- Holds a valve's hand lever at set angles, 12° apart or less over 90°, and limits its swing.
- Datum: stem axis, top pad of the body; x along the shut lever, y along the open one. Millimetres.
- Pad: 3/8-16 holes at (29.2, −29.2) and (−29.2, 29.2).
- Gland: reaches 40 along y, from 13.5 up to 35 high; below that, its studs reach 35 along y.
- Latch nose on the lever: 4.6 wide, 55 to 62.5 from the stem. It rises from below to 54 high; released, it drops until its top is 48.7 high at 60.5 from the stem.
- Lever: about 15.6 to each side at 50 from the stem, underside at 62. Stop it just past open, and about 2° behind shut, where the disc has its own stop.
- Load: 59 N m, either way.
- Outdoors or in plant rooms; 3,000 a year.

The nose comes up from below, so the teeth hang outward from the top of a wall, open underneath. The wall's inner radius of 46 mm clears the gland.

Ten notches, 10° apart, are 5.2 mm wide, 0.3 mm more than the nose on each side. At their roots the teeth are 4.1 mm wide and 6 mm thick; the one beside the wider open notch is only 3.4 mm wide. The nose pushes with 59 N m / 58 mm = 1.0 kN, which bends a tooth at about 250 MPa, and the narrow one at about 360 MPa. Mild steel would yield, so I use 42CrMo4, hardened. Investment casting brings the notches out finished; only the two screw holes are drilled.

Thick lands close the arc's ends. Above them, tabs 68 mm high catch the lever 0.6° past open and 2° behind shut. The end notches are wider, 6.9 and 7.8 mm, so the nose still drops in with the lever against a tab.

The model, in CadQuery:

```python
"""Notch bracket."""

import math
import cadquery as cq

PAD_CIRCLE = 82.55
FOOT_R, FOOT_T, FOOT_BLEND = 37, 7, 4
EAR_R = 9.5
EAR_ROOT = (38, -16)
EAR_HOLE = 10.5
WALL_R, WALL_T, BRACKET_H, BRACKET_END, BRACKET_EDGE = 46, 6.5, 56, 20.5, 0.8
ARC_R, ARC_T, ARC_LEAD, LAND_T = 60.5, 6, 1.5, 13
NOTCHES, NOTCH_W, NOTCH_R, SWING = 10, 5.2, 53.5, 90
TAB_H, TAB_LEAD = 68, 5
TAB_FACE = 16
SHUT_RELIEF = 1.2  # the shut tab stands further back, so the stem can wind up and the disc meets its own stop first
END_NOTCHES = (-5.2, 2.6), (-3.3, 3.6)  # flanks, shut and open: wider, so the nose drops in with the lever's cast side hard on a tab
sin, cos = (lambda degrees, f=f: f(math.radians(degrees)) for f in (math.sin, math.cos))
EARS = [(way * PAD_CIRCLE / 2 * cos(45), -way * PAD_CIRCLE / 2 * sin(45)) for way in (1, -1)]


def bracket_wall(arc_t, height, lead):
    """Foot, wall and arc as a whole ring; the arc is arc_t thick, and its inner edge is chamfered by lead."""
    outside, under = WALL_R + WALL_T, height - arc_t
    points = [(FOOT_R, 0), (outside, 0), (outside, under), (ARC_R, under), (ARC_R, height), (WALL_R + lead, height), (WALL_R, height - lead), (WALL_R, FOOT_T), (FOOT_R, FOOT_T)]
    section = (
        cq.Sketch()
        .polygon(points + points[:1])
        .vertices(cq.selectors.NearestToPointSelector((WALL_R, FOOT_T, 0)))
        .fillet(FOOT_BLEND)
        .reset()
        .vertices(cq.selectors.BoxSelector((FOOT_R, under - 0.1, -1), (ARC_R + 1, height + 1, 1)))
        .fillet(BRACKET_EDGE)
        .reset()
    )
    return cq.Workplane("XZ").placeSketch(section).revolve(360, (0, 0, 0), (0, 1, 0))


def beyond(x, y):
    return cq.Workplane(origin=(x, y, 0)).box(3 * ARC_R, 3 * ARC_R, TAB_H, centered=False)


def bracket_casting():
    land, tab = bracket_wall(LAND_T, BRACKET_H, ARC_LEAD), bracket_wall(TAB_H - BRACKET_H + LAND_T, TAB_H, TAB_LEAD)
    casting = (
        bracket_wall(ARC_T, BRACKET_H, ARC_LEAD)
        .union(land.cut(beyond(-NOTCH_W, -NOTCH_W)))  # a thick land at each end of the arc
        .union(tab.cut(beyond(-TAB_FACE, -TAB_FACE - SHUT_RELIEF)))  # and a tab that stops the lever
        .intersect(beyond(-BRACKET_END, -BRACKET_END - SHUT_RELIEF))
    )
    for ear, root in zip(EARS, (EAR_ROOT, EAR_ROOT[::-1])):  # ears for the two screws
        angle = math.degrees(math.atan2(ear[1] - root[1], ear[0] - root[0]))
        casting = casting.union(
            cq.Workplane()
            .center((ear[0] + root[0]) / 2, (ear[1] + root[1]) / 2)
            .slot2D(math.dist(ear, root) + 2 * EAR_R, 2 * EAR_R, angle)
            .extrude(FOOT_T)
        )
    shut, opened = END_NOTCHES
    flanks = [shut] + [(-NOTCH_W / 2, NOTCH_W / 2)] * (NOTCHES - 2) + [opened]
    for i, (start, end) in enumerate(flanks):
        casting = casting.cut(
            cq.Workplane(origin=(NOTCH_R, start, BRACKET_H - LAND_T))
            .box(ARC_R, end - start, LAND_T, centered=False)
            .edges("|Z")
            .fillet(BRACKET_EDGE)
            .rotate((0, 0, 0), (0, 0, 1), i * SWING / (NOTCHES - 1))
        )
    return casting


holes = cq.Workplane().pushPoints(EARS).circle(EAR_HOLE / 2).extrude(FOOT_T)

result = bracket_casting().cut(holes)
```
